The aft end of a survey boat's deck frame needs a crosswise member, one per boat, twelve a year. From the boat's centreline, two fore-and-aft rails butt against its front face at 159 mm to each side. They are box section 30 mm wide and 50 mm high, and all tops must be level because an electronics housing lies across them. That housing is held from above at 110 mm to each side by M6 hand knobs with 20 mm studs. The people who launch the boat will also grab this member to lift the stern: allow 250 N at its middle. Both ends are open to hands and spray, and get push-in plugs. The frame is welded.

Level tops and welded butt joints suggest the rails' own section, so this is 50 × 30 × 2 mm box in 6061-T6, on edge. Using the same bar also means one stock size and one size of end plug.

Cut to 348 mm, it ends flush with the rails' outer faces: 159 + 15 mm to each side. Only the plugs' 3 mm heads stick out, and each rail's end has metal behind its full width.

Lifting the stern puts 250 N × 318 mm / 4 = 20 N m at the middle, about 5 MPa, so the section is governed by the joint and not by strength. Two 9 mm holes in the top wall, 110 mm either side of the middle, take M6 rivet nuts, since a 2 mm wall can't hold that thread. The hollow below leaves room for the knob studs.

CAD program (build123d, mm):

```python
"""Rear beam."""

import math
from build123d import *

RIVET_NUT = 9
BOX_H, BOX_W, BOX_WALL, BOX_RADIUS = 50, 30, 2, 3
RAIL_Y = 159
RAIL_OUT = RAIL_Y + BOX_W / 2
REAR_KNOB_Y = 110
SIDES = (-1, 1)  # starboard, port
sin, cos, tan = (lambda a, f=f: f(math.radians(a)) for f in (math.sin, math.cos, math.tan))


def drill(places, diameter, depth=None):
    with Locations(*places):
        Hole(diameter / 2, depth)


def box_tube(width, height, length, wall=BOX_WALL, radius=BOX_RADIUS, start=0, end=0):
    """Box section along x from 0; start and end lean the saw cuts, which pass through the axis."""
    with BuildPart() as p:
        with BuildSketch(Plane.YZ.offset(-height)):
            RectangleRounded(width, height, radius)
            RectangleRounded(width - 2 * wall, height - 2 * wall, radius - wall, mode=Mode.SUBTRACT)
        extrude(amount=length + 2 * height)
        split(bisect_by=Plane((0, 0, 0), z_dir=(1, 0, -tan(start))))
        split(bisect_by=Plane((length, 0, 0), z_dir=(-1, 0, tan(end))))
    return p.part


with BuildPart() as p:
    add(box_tube(BOX_W, BOX_H, 2 * RAIL_OUT))
    drill([(RAIL_OUT + s * REAR_KNOB_Y, 0, BOX_H / 2) for s in SIDES], RIVET_NUT, 2 * BOX_WALL)

result = p.part
```
